A servo's lead leaves its metal case through the end wall, where vibration would chafe it and a tug could tear its solder joints. Datum: centre of the opening, on the wall's outer face; mm.

- Wall: 1.0 thick. Opening 5.2 wide and 2.5 high, in two halves that close on each other along a seam 0.7 above centre.
- Inside the wall: a recess 8.5 wide and 4.6 high, at least 2 deep.
- Lead: three cores side by side, each 1.25 across.
- A pull of 20 N on the lead must go into the case.
- Outside: it may stand out 6 at most.
- Air of 0 to 45 °C, a warm case, and traces of gear grease.
- Needed: 1,500 a year.

Because the case closes in two halves, the grommet can be one solid piece with a flange on each side of the wall. I mould it in NBR, which stands grease, round a flat core pin that leaves a 3.75 x 1.25 mm way for the three cores.

The neck is 2.8 mm high in a 2.5 mm opening, so the closed case squeezes it by 0.3 mm. The inner flange, 6.5 x 4.4 x 1.2 mm, overlaps the opening on all four sides. A 20 N pull bears on about 15.6 mm² of it: 1.3 MPa.

The cores are bonded in over the full 7 mm length, about 62 mm² of surface, so the bond sees 0.3 MPa. Outside, a 0.9 mm collar covers the opening's edge. A 3.9 mm nose tapers from 5.7 x 3.3 to 5.2 x 2.8 mm and spreads the lead's bend. Together they stand out 4.8 mm.

CAD program (build123d, mm):

```python
"""Grommet."""

from collections import namedtuple
from build123d import *

case_l = 35.8
lead_in = 0.3
Room = namedtuple("Room", "end half corner r")
wide_room = Room(16.9, 6.6, 19.6, 2.1)
core_d = 1.25
grommet_collar, grommet_neck, grommet_flange = (6, 3.7), (5.2, 2.8), (6.5, 4.4)
grommet_root, grommet_tip = (5.7, 3.3), (5.2, 2.8)
collar_l, nose_l, neck_l, flange_l, grommet_r = 0.9, 3.9, case_l / 2 - wide_room.end, 1.2, 0.4


def lead_way():
    """The opening that holds the three cores side by side, on the case's end face."""
    with BuildSketch(Plane.YZ) as way:
        SlotOverall(3 * core_d, core_d)
    return way.sketch


way = lead_way()
with BuildPart() as grommet:
    for start, length, size in ((-neck_l - flange_l, flange_l, grommet_flange), (-neck_l, neck_l, grommet_neck), (0, collar_l, grommet_collar)):
        with BuildSketch(Plane.YZ.offset(start)):
            RectangleRounded(*size, grommet_r)
        extrude(amount=length)
    for x, size in ((collar_l, grommet_root), (collar_l + nose_l, grommet_tip)):
        with BuildSketch(Plane.YZ.offset(x)):
            RectangleRounded(*size, grommet_r)
    loft()
    fillet(grommet.edges().group_by(Axis.X)[-1], lead_in)
    extrude(way, amount=collar_l + nose_l, both=True, mode=Mode.SUBTRACT)

result = grommet.part
```
